The front of a robot's welded forearm steps sideways, and its upper side has to be closed there. Measure from where the side plates begin to bend. At that line their inner faces are 134 mm apart, centred, and the outer face of the forearm's top strip comes out 231 mm above the arm's axis; the strip itself stops 3 mm short of the line. Over the next 305 mm the left plate runs 20° and the right one 30° to the left; then they go straight on, 70 mm apart, with their middle 144 mm left of the start. A 150 mm wrist hub lies across them with its centre on the axis, 420 mm ahead. At rest the load pulls this upper skin with about 4 kN, and with twice that in braking. Yearly quantity: 300.

Between the strip's end and the top of the hub a straight line fits, so the piece can be flat and needs no bending. It slopes down at 19° and is 473 mm long to the hub, which it just clears by 0.1 mm.

5 mm S235 carries the pull easily: 8 kN on 5 × 69.5 mm at the narrow end is 23 MPa. It also welds well to plates of similar thickness.

The outline follows the side plates' inner faces as seen square to the slope, so the 305 mm step becomes 323 mm along the piece. It starts 132 mm wide and ends 69.5 mm wide, shifted to the left. On the left edge I keep it 2 mm clear at the wide end and move the far corner 3 mm on, because the bent plate has a radius there that a sharp corner would foul. That alone isn't quite enough: the piece is tilted, and the corner's lower edge would still cut 0.4 mm into the plate's 20 mm inside radius. So the left edge of the narrow end also lies 0.5 mm inward, which clears the radius by 0.1 mm. Laser cutting gives this skewed shape with no tool.

CAD program (FreeCAD, mm):

```python
"""Nose top. X runs down the slope from the line where the side plates begin to bend, Y to the right and Z down into the arm; the outer face is at Z = 0."""

import math
import FreeCAD as App
import Part
from FreeCAD import Vector


def polar(radius, angle):
    return radius * math.cos(math.radians(angle)), radius * math.sin(math.radians(angle))


FOREARM_LENGTH = 1500
HUB = dict(d=150)
FOREARM = dict(half=75, side=8, sheet=5, jog=(1080, 1385), right_end=-101, left_end=-187, inset=7)

FOREARM_INNER = FOREARM["half"] - FOREARM["side"]
x, y = polar(HUB["d"] / 2 + FOREARM["sheet"] + 0.1, 72)
NOSE_TOP = ((FOREARM["jog"][0], 238 - FOREARM["inset"]), (FOREARM_LENGTH + x, y))
ends = NOSE_TOP
lead = 2
margin = (3, 0)

length = math.dist(*ends)
step = (FOREARM["jog"][1] - FOREARM["jog"][0]) * length / (ends[1][0] - ends[0][0])
left, right = FOREARM["left_end"] + FOREARM["side"] + 0.5, FOREARM["right_end"] - FOREARM["side"]  # 0.5 keeps the tilted lower edge off the left plate's inside radius

points = [
    Vector(-lead, 2 - FOREARM_INNER, 0),
    Vector(margin[0] + step, left, 0),
    Vector(length, left, 0),
    Vector(length, right, 0),
    Vector(step - margin[1], right, 0),
    Vector(-lead, FOREARM_INNER - 0.3, 0),
]
nose = Part.Face(Part.makePolygon(points + points[:1])).extrude(Vector(0, 0, FOREARM["sheet"]))

result = nose
Part.show(result)
```
